This is the outer forearm of a prosthetic arm. It joins the wrist to an inner socket that grips the stump. Each of the 300 a year follows its wearer's scan.

Datum: wrist face and wrist axis; x runs back to the elbow, y to the little-finger side, z up.

- Wrist ring: spigot 44 mm in diameter, x 25.5 to 34, pulled forward with 441 N.
- Battery in its rubber ends: 21.5 mm wide and 39.5 mm high, corner radius 10.5, x 43 to 116, centred at z -1. It goes in from the elbow and must not rattle. A 12 mm stud on the inner socket, at y 0, z -6, then presses its rear end 0.5 mm forward.
- Inner socket: three M3 countersunk screws at x 123, heads at (y, z) = (-13.2, 23.7), (-28.1, -21.9) and (0, -36.5), pointing in along (0.33, -0.94), (0.88, 0.47) and (0, 1).
- Switch: body 28 x 12 mm, flange 33 x 16 x 1.5 mm seated at y -27, centred at x 76, z -2.
- The rim clears the bending elbow, from x 140 at the top to x 200 below.
- Sleeve: at most 85 mm across.
- Knocks and sweat.

No two sockets are alike, and the battery's seats stand inside a closed tube, so I have it sintered in PA12 and lacquered. No mould could be reused or drawn.

The wall is 2.4 mm. At the wrist it thickens to 2.9 mm or more round a 44.2 mm bore, where the ring is bonded. The bond covers π x 44 x 8.5 = 1,175 mm², so 441 N loads it with 0.4 MPa.

Two cradles hold the battery's ends. Each is a band 1.8 mm thick, carried by 3 mm webs from the wall above and below. The front one has a lip that stops the pack; the rear one is open, so the pack slides through it.

Each screw carries a third of the pull, 147 N. The wall has a 12 mm pad there that reaches 3 mm in from the head, so 1.2 mm of nylon are left under the countersink. The switch's flange lies in a pocket with 0.3 mm of room round its edge, backed by 2.5 mm of nylon. The sleeve narrows toward the wrist, to 27.2 mm from the axis at the flange's front edge. In the bare wall the flange would stand 1.3 mm proud there, and its front corners would hang up to 0.8 mm clear, open to sweat. So a rim 1.7 mm wide grows out of the wall toward the front, level with the flange's face at y -28.5. It stands up to 3 mm out of the sleeve at its front corners, and the flange is seated and enclosed all round. The switch is glued in with epoxy, which must also fill the 0.3 mm round the edge, or sweat gets under the flange.

CAD program (build123d, mm):

```python
"""Outer socket. X points to the hand here, so the brief's x 25.5 is X -25.5; y and z are the same."""

import math
from bisect import bisect
from functools import cache
from itertools import accumulate
from build123d import *

RING_BAND = (-20.3, -25.5)
RING_END = -34
RING_SPIGOT = 44
SOCKET_ROWS = [(-208, -37, 37, -45, 25, 2.3, -10), (-160, -35, 35, -41, 26, 2.3, -7.5), (-100, -31, 31, -34, 26.5, 2.2, -4), (-57, -27, 27, -28, 25.5, 2.1, -1), (RING_BAND[1], -25, 25, -25, 25, 2, 0)]
SOCKET_WALL = 2.4
TRIM_LINE = [(-132, 32), (-150, 19), (-172, 6), (-194, -12), (-200, -30), (-194, -52)]
BATTERY, BATTERY_AT, CRADLES = (70, 18.5, 36.5), (-79.5, 0, -1), [(-52, -41), (-113.5, -106.5)]
BOOT_WALL = 1.5
SOCKET_SCREWS = [((-123, -13.2, 23.7), (0, 0.33, -0.94)), ((-123, -28.1, -21.9), (0, 0.88, 0.47)), ((-123, 0, -36.5), (0, 0, 1))]  # head and way in
SOCKET_PAD = 3
SWITCH_BODY = (28, 11, 12)
SWITCH_FLANGE = (33, 1.5, 16)
SWITCH_AT = (-76, -27, -2)
SIDE, END, PLAN = Plane.XZ, Plane.YZ, Plane.XY
CUT = Mode.SUBTRACT


def belt(*wheels):
    """The face inside a line that runs anticlockwise round circles (x, y, r): r < 0 is a hollow, no r a corner."""
    wheels = [(Vector(w[0], w[1]), w[2] if len(w) > 2 else 0) for w in wheels]
    runs = []
    for (a, ra), (b, rb) in zip(wheels, wheels[1:] + wheels[:1]):
        heading = math.atan2((b - a).Y, (b - a).X) + math.asin((ra - rb) / (b - a).length)
        out = Vector(math.sin(heading), -math.cos(heading))
        runs.append((a + out * ra, b + out * rb))
    edges = []
    for (p, q), (following, _) in zip(runs, runs[1:] + runs[:1]):
        edges.append(Edge.make_line(p, q))
        if (following - q).length > 1e-6:
            edges.append(Edge.make_tangent_arc(q, (q - p).normalized(), following))
    return Face(Wire(edges))


def outline(*corners):
    """A polygon (x, y), with a radius on the corners given as (x, y, r)."""
    if sum(a[0] * b[1] - b[0] * a[1] for a, b in zip(corners, corners[1:] + corners[:1])) < 0:
        corners = corners[::-1]
    wheels = []
    for before, here, after in zip(corners[-1:] + corners[:-1], corners, corners[1:] + corners[:1]):
        p, r = Vector(*here[:2]), here[2] if len(here) > 2 else 0
        u, v = (Vector(*before[:2]) - p).normalized(), (Vector(*after[:2]) - p).normalized()
        centre = p + (u + v) * (r / abs(v.cross(u).Z)) if r else p
        wheels.append((centre.X, centre.Y, math.copysign(r, v.cross(u).Z)))
    return belt(*wheels)


def oblong(x0, x1, y0, y1, r=0):
    return outline((x0, y0, r), (x1, y0, r), (x1, y1, r), (x0, y1, r))


def prism(face, plane, start, end):
    """A sketch on a plane, extruded from start to end along the plane's normal."""
    return Solid.extrude(plane.offset(start) * face, plane.z_dir * (end - start))


def across(face, width):
    """A side view, extruded evenly to both sides."""
    return prism(face, SIDE, -width / 2, width / 2)


def block(x0, x1, y0, y1, z0, z1):
    return prism(oblong(x0, x1, y0, y1), PLAN, z0, z1)


def rod(d, start, end):
    way = Vector(end) - Vector(start)
    return Solid.make_cylinder(d / 2, way.length, Plane(start, z_dir=way))


def turned(*profile):
    """A body of revolution about X from corners (x, diameter) or (x, diameter, radius)."""
    return Solid.revolve(outline(*[(p[0], p[1] / 2, *p[2:]) for p in profile]), 360, Axis.X)


def along(at, way):
    """Turns a body of revolution so that its X points that way."""
    return Plane(at, z_dir=way).location * Rot(0, -90, 0)


def section(x, y0, y1, z0, z1, n, mid, slope, side):
    """The outline across X at x: y0 to y1 wide at height mid, z0 to z1 high. n: 2 an ellipse, 3 full, 6 nearly square; (above, below) if they differ. Both halves lean in from mid by slope, the draft."""
    y, half, edges = (y0 + y1) / 2, (y1 - y0) / 2, []
    for high, power in zip((z1 - mid, z0 - mid), n if isinstance(n, tuple) else (n, n)):
        if abs(high) < 1e-6:
            edges.append(Edge.make_line((x, y1, mid), (x, y0, mid)))
            continue
        lean = min(slope * abs(high), 0.6 * half)
        turns = [k * math.pi / 400 for k in range(401)]
        rise = [abs(math.sin(t)) ** (2 / power) if 0 < k < 400 else 0 for k, t in enumerate(turns)]
        fine = [Vector(x, y + (half - lean * r) * math.copysign(abs(math.cos(t)) ** (2 / power), math.cos(t)), mid + high * r) for t, r in zip(turns, rise)]
        run = [0, *accumulate((b - a).length for a, b in zip(fine, fine[1:]))]
        spots = [(bisect(run, s := run[-1] * k / 12) - 1, s) for k in range(1, 12)]
        points = [fine[0], *(fine[i] + (fine[i + 1] - fine[i]) * ((s - run[i]) / (run[i + 1] - run[i])) for i, s in spots), fine[-1]]
        ways = [Vector(0, -lean, way * high).normalized() * (run[-1] / 12) for way in (1, -1)]
        edges.append(Edge.make_spline(points, ways, parameters=list(range(13)), scale=False))
    return Wire([edges[side < 0], Edge.make_line((x, y0, mid), (x, y1, mid))] if side else edges)


def rounded(s, depth, how):
    """Rows that close the end s over depth: a "dome", a barrel about "y" or "z" (which narrows at its tip, for draft), or "flat" with an edge of that radius."""
    x, y0, y1, z0, z1, n, mid = s
    y, out = (y0 + y1) / 2, []
    for f in (0.12, 0.2, 0.3, 0.4, 0.5, 0.6, 0.7, 0.8, 0.87, 0.93, 0.97, 0.99, 1):
        fy, fz = {"dome": (f, f), "y": (1, f), "z": (f, 1 - (1 - f) ** 4 * 1.3), "flat": (1, 1)}[how]
        edge = abs(depth) * (1 - f) * (how == "flat")
        out.append((x + depth * (1 - math.sqrt(1 - f * f)), y + (y0 - y) * fy + edge, y + (y1 - y) * fy - edge, mid + (z0 - mid) * fz + edge, mid + (z1 - mid) * fz - edge, n, mid))
    return out


def even(rows):
    """Rows at even steps, on curves that pass through the given ones and never overshoot them: a loft through uneven sections bulges."""
    flat = [(*r[:5], *(r[5] if isinstance(r[5], tuple) else (r[5], r[5])), r[6]) for r in rows]
    steps = [math.hypot(b[0] - a[0], max(abs(v - u) for u, v in zip(a[1:5], b[1:5]))) for a, b in zip(flat, flat[1:])]
    rates = [[(v - u) / h for u, v in zip(a, b)] for a, b, h in zip(flat, flat[1:], steps)]
    slopes = [rates[0], *([2 * p * q / (p + q) if p * q > 0 else 0 for p, q in zip(a, b)] for a, b in zip(rates, rates[1:])), rates[-1]]
    out, count = [], min(max(round(sum(steps) / 15), 20), 40)
    for i in range(count):
        s, k = i * sum(steps) / (count - 1), 0
        while k < len(steps) - 1 and s > steps[k]:
            s, k = s - steps[k], k + 1
        t, h = s / steps[k], steps[k]
        r = [(1 + 2 * t) * (1 - t) ** 2 * a + t * (1 - t) ** 2 * h * p + t * t * (3 - 2 * t) * b + t * t * (t - 1) * h * q for a, b, p, q in zip(flat[k], flat[k + 1], slopes[k], slopes[k + 1])]
        out.append((*r[:5], (r[5], r[6]), r[7]))
    return out


def laid(rows, wall, start, end, past):
    rows = [(*r[:5], r[5] if len(r) > 5 else 2.5, r[6] if len(r) > 6 else (r[3] + r[4]) / 2) for r in rows]
    if wall:
        slope = lambda k, i: (rows[min(k + 1, len(rows) - 1)][i] - rows[max(k - 1, 0)][i]) / (rows[min(k + 1, len(rows) - 1)][0] - rows[max(k - 1, 0)][0])
        rows = [(r[0], *(r[i] + wall * math.hypot(1, slope(k, i)) * (1 if i % 2 else -1) for i in range(1, 5)), *r[5:]) for k, r in enumerate(rows)]
    for way, how in ((1, start), (-1, end)):
        first, rest = (rows[0], rows[1:]) if way > 0 else (rows[-1], rows[-2::-1])
        first = (first[0] + way * (wall if how else -past * bool(wall)), *first[1:])
        rows = ((rounded(first, way * max(how[0] - wall, 1), how[1]) if how else [first]) + rest)[::way]
    return even(rows)


def body(rows, wall=0.0, start=None, end=None, side=0, past=1.0, draft=1.5, at=Plane.XY):
    """A smooth solid along X through rows (x, y0, y1, z0, z1, n, mid); n and mid may be left off; mid = z0 (a flat bottom) is for solid bodies with square or dome ends only.
    start, end: (depth, "dome", "y", "z" or "flat") closes that end inside the first or last x, round or with an edge radius, and the next row lies further in than depth; None cuts it square and leaves it open.
    With wall: the room inside, which runs past an open end. side: 1 or -1 gives only what lies above or below mid; a room then reaches 1 past it, so that a half shell is the one less the other. at: where X, Y and Z lie."""
    rows = [(*r[:6], r[6] - side * bool(wall)) for r in laid(rows, wall, start, end, past)]
    near = [(rows[max(k - 1, 0)], rows[min(k + 1, len(rows) - 1)]) for k in range(len(rows))]
    steep = [min(math.hypot(1, max(abs(b[1] - a[1]), abs(b[2] - a[2])) / (b[0] - a[0])), 4) for a, b in near]
    return Solid.make_loft([at * section(*r, math.tan(math.radians(draft)) * s, side) for r, s in zip(rows, steep)])


SINK_D = 6.8
SINK_HOLE = 3.2


def countersunk_hole(sunk=0.01):
    return turned((-sunk, 0), (-sunk, SINK_D), (0, SINK_D), ((SINK_D - SINK_HOLE) / 2, SINK_HOLE), (6, SINK_HOLE), (6, 0))


@cache
def socket_body(depth=0.0):
    return body(SOCKET_ROWS, depth, draft=0)


def elbow_zone(forward=0.0):
    """All that lies behind the socket's rim."""
    edge = [Vector(x + forward, -50, z - forward / 2) for x, z in TRIM_LINE]
    corners = [edge[-1], Vector(-230, -50, edge[-1].Z), Vector(-230, -50, edge[0].Z), edge[0]]
    return Solid.extrude(Face(Wire([Edge.make_spline(edge), *[Edge.make_line(a, b) for a, b in zip(corners, corners[1:])]])), (0, 100, 0))


def side_box(at, size, r, more=0.0):
    """A box with round corners as seen from the side."""
    return Pos(*at) * across(oblong(-size[0] / 2 - more, size[0] / 2 + more, -size[2] / 2 - more, size[2] / 2 + more, r + more), size[1])


def battery_section(more=0.0):
    return Pos(*BATTERY_AT[1:]) * oblong(-BATTERY[1] / 2 - more, BATTERY[1] / 2 + more, -BATTERY[2] / 2 - more, BATTERY[2] / 2 + more, 9 + more)


front = BATTERY_AT[0] + BATTERY[0] / 2 + BOOT_WALL
with BuildPart() as fittings:  # what stands inside the wall
    add(block(RING_END, RING_BAND[1] + 2, -40, 40, -40, 40))
    add(side_box((SWITCH_AT[0], SWITCH_AT[1] - 2, SWITCH_AT[2]), (SWITCH_FLANGE[0], 9, SWITCH_FLANGE[2]), 3, 2))
    for start, end in CRADLES:
        add(prism(battery_section(BOOT_WALL + 1.8), END, start, end))
        add(block(start, end, -1.5, 1.5, -45, 40))
    add([along(*screw) * rod(12, (-3, 0, 0), (SOCKET_PAD, 0, 0)) for screw in SOCKET_SCREWS])
    add(prism(battery_section(BOOT_WALL), END, -120, front), mode=CUT)
    add(prism(battery_section(-3), END, front, front + 4), mode=CUT)
with BuildPart() as socket:
    add(socket_body())
    add(side_box((SWITCH_AT[0], SWITCH_AT[1] - SWITCH_FLANGE[1] + 4, SWITCH_AT[2]), (SWITCH_FLANGE[0], 8, SWITCH_FLANGE[2]), 3, 2))  # a rim level with the switch's flange closes its pocket where the sleeve narrows
    add(socket_body(SOCKET_WALL).cut(fittings.part), mode=CUT)
    add(elbow_zone(), mode=CUT)
    add(rod(RING_SPIGOT + 0.2, (RING_END - 1, 0, 0), (0, 0, 0)), mode=CUT)
    add(side_box(SWITCH_AT, (SWITCH_BODY[0], 12, SWITCH_BODY[2]), 1, 0.15), mode=CUT)
    add(side_box((SWITCH_AT[0], SWITCH_AT[1] - 4, SWITCH_AT[2]), (SWITCH_FLANGE[0], 8, SWITCH_FLANGE[2]), 3, 0.3), mode=CUT)
    add([along(*screw) * countersunk_hole(2) for screw in SOCKET_SCREWS], mode=CUT)

result = socket.part
```
